Job: the tyre for a cart's large wheels, rolling on paving and over 15 mm door sills.

The hub is plastic. Its rim is 40 mm wide and 108 mm across at the middle, narrowing by 0.6 mm towards each edge. Round the middle runs a ridge 3 mm wide and 112 mm across. The tyre is pushed on from one side and must then stay put without glue.

The axle stands 82.5 mm above the floor, which fixes the outside diameter. The nearest leg is 30 mm from the wheel's centre plane.

Each wheel carries 320 N, often standing in one place for months, in sun and frost. Annual need: 20,000.

Months of sun and frost point to EPDM rubber, compression moulded. It must stretch over the ridge to go on, and grip afterwards. The bore is therefore 105.6 mm, 2.4 mm under the rim, and a groove takes the ridge.

The tread is crowned, from 165 mm in the middle to 158 mm at the shoulders. A solid ring of this section would be heavy and slow to cure, so each side has 40 radial slots, 3.5 mm wide and 12 mm deep. They leave a 16 mm solid band in the middle.

Forty notches a side, 4 mm wide, give the tread its edges. They lie between the slots: in line with them, only 1.5 mm of rubber would remain between notch and slot. The two sides are staggered by half a pitch, so a gap on one side faces a rib on the other.

All the slots and notches open sideways with 1 degree of taper, so a mould parted on the crown releases them.

The model, in CadQuery:

```python
"""Tyre."""

import cadquery as cq

WHEEL_R = 82.5
TYRE_WIDTH = 40
SHOULDER_R = 79
RIM_R = 54
RIM_DRAFT = 0.3
RIDGE = 2
TYRE_STRETCH = 2.4  # its bore is so much under the rim's diameter
TYRE_RIBS, SLOT_WIDTH, SLOT_FROM, SLOT_TO, SLOT_DEPTH, NOTCH_WIDTH, NOTCH_R, NOTCH_DEPTH = 40, 3.5, 58, 76, 12, 4, 77.5, 16
WEB = 3
SIDES = (-1, 1)

half, web, seat = TYRE_WIDTH / 2, WEB / 2, RIM_R - TYRE_STRETCH / 2
tyre = (
    cq.Workplane("XZ")
    .moveTo(SHOULDER_R, -half)
    .threePointArc((WHEEL_R, 0), (SHOULDER_R, half))
    .lineTo(seat - RIM_DRAFT, half)
    .lineTo(seat, web)
    .lineTo(seat + RIDGE, web)
    .lineTo(seat + RIDGE, -web)
    .lineTo(seat, -web)
    .lineTo(seat - RIM_DRAFT, -half)
    .close()
    .revolve(360, (0, 0, 0), (0, 1, 0))
)
for s in SIDES:  # the two sides are staggered by half a rib
    wall, start = cq.Workplane("XY", origin=(0, 0, s * half)), 90 / TYRE_RIBS * s
    tyre = (
        tyre.copyWorkplane(wall)
        .polarArray((SLOT_FROM + SLOT_TO) / 2, start, 360, TYRE_RIBS)
        .rect(SLOT_TO - SLOT_FROM, SLOT_WIDTH)
        .cutBlind(-s * SLOT_DEPTH, taper=1)
        .copyWorkplane(wall)
        .polarArray(WHEEL_R, -start, 360, TYRE_RIBS)
        .rect(2 * (WHEEL_R - NOTCH_R), NOTCH_WIDTH)
        .cutBlind(-s * NOTCH_DEPTH, taper=1)
    )

result = tyre
```
